- Two gripper arms slide sideways across the front of a milled body, 2 mm away from it. A gripped object pushes each paddle outward with 35 N, 48 mm ahead of its arm, and so turns the arm's outer end back towards the body. This part takes that rubbing.
- Datum: middle of the body's front face, 218 wide and 60 high.
- Arms: anodised aluminium. One runs from 1 to 19 mm above the middle, the other as far below. Shut, the upper arm spans x −52 to 27; it opens by 107.5 mm. The lower one mirrors it. Two M3 screws from the front hold each arm to a rack, which slides in a groove of the body with 0.1 mm of play front to back. Shut, the upper rack spans x −112 to 6.
- Two windows in the body, 11 to 19 mm above and below the middle, reach x ±86.6 and must stay open.
- It should be easy to renew. Indoors, 60 a year.

With 2 mm between body and arms, a 1.5 mm strip would leave 0.5 mm of free play. A grip doesn't close such a gap: the rack's play lets the arm's outer end back by 0.07 mm and the arm bends by 0.04, about 0.1 in all. That strip would miss its task by 0.4 mm, and the racks and their grooves would take the rubbing. So this one is of 2 mm sheet, which fills the gap. The glue adds its own thickness, so the strip is first fitted dry: its back is rubbed down until both arms just slide on it, and then by the glue's thickness more. The strip takes only the rubbing of the arms' outer ends: the end of each rack farthest from its paddle still presses forward in its groove at every grip. After about 0.1 mm of wear the rack's other end presses back too, and the strip is due for renewal.

It is 10 mm wide, on the middle line. That puts it under the inner 4 mm of both arms, so one strip serves the two, and keeps it 6 mm from the windows. It is 176 mm long: a fully open arm starts at x 55.5 and still has 32 mm of strip behind it.

Plain 5052-H32 is softer than the arms' anodised skin, so the strip wears and the arms last. It is laser-cut from sheet and tumbled, with 2 mm corners so that no sharp end meets a moving arm. Without holes it can be bonded on, and peeled off when it is worn. The arms lie over part of it wherever they stand, so they come off first, with two screws each.

The part in CadQuery (millimetres):

```python
"""Wear strip, in its place on the gripper. The origin is the middle of the body's back, 22 behind the brief's datum; -y is forward and z is up."""

import cadquery as cq

GRIPPER_D = 22
STRIP = (176, 10, 2)  # as thick as the gap behind the arms; its back is rubbed down to make room for the glue

strip = (
    cq.Workplane("XZ", origin=(0, -GRIPPER_D, 0))
    .rect(STRIP[0], STRIP[1])
    .extrude(STRIP[2])
    .edges("|Y")
    .fillet(2)
)

result = strip
```
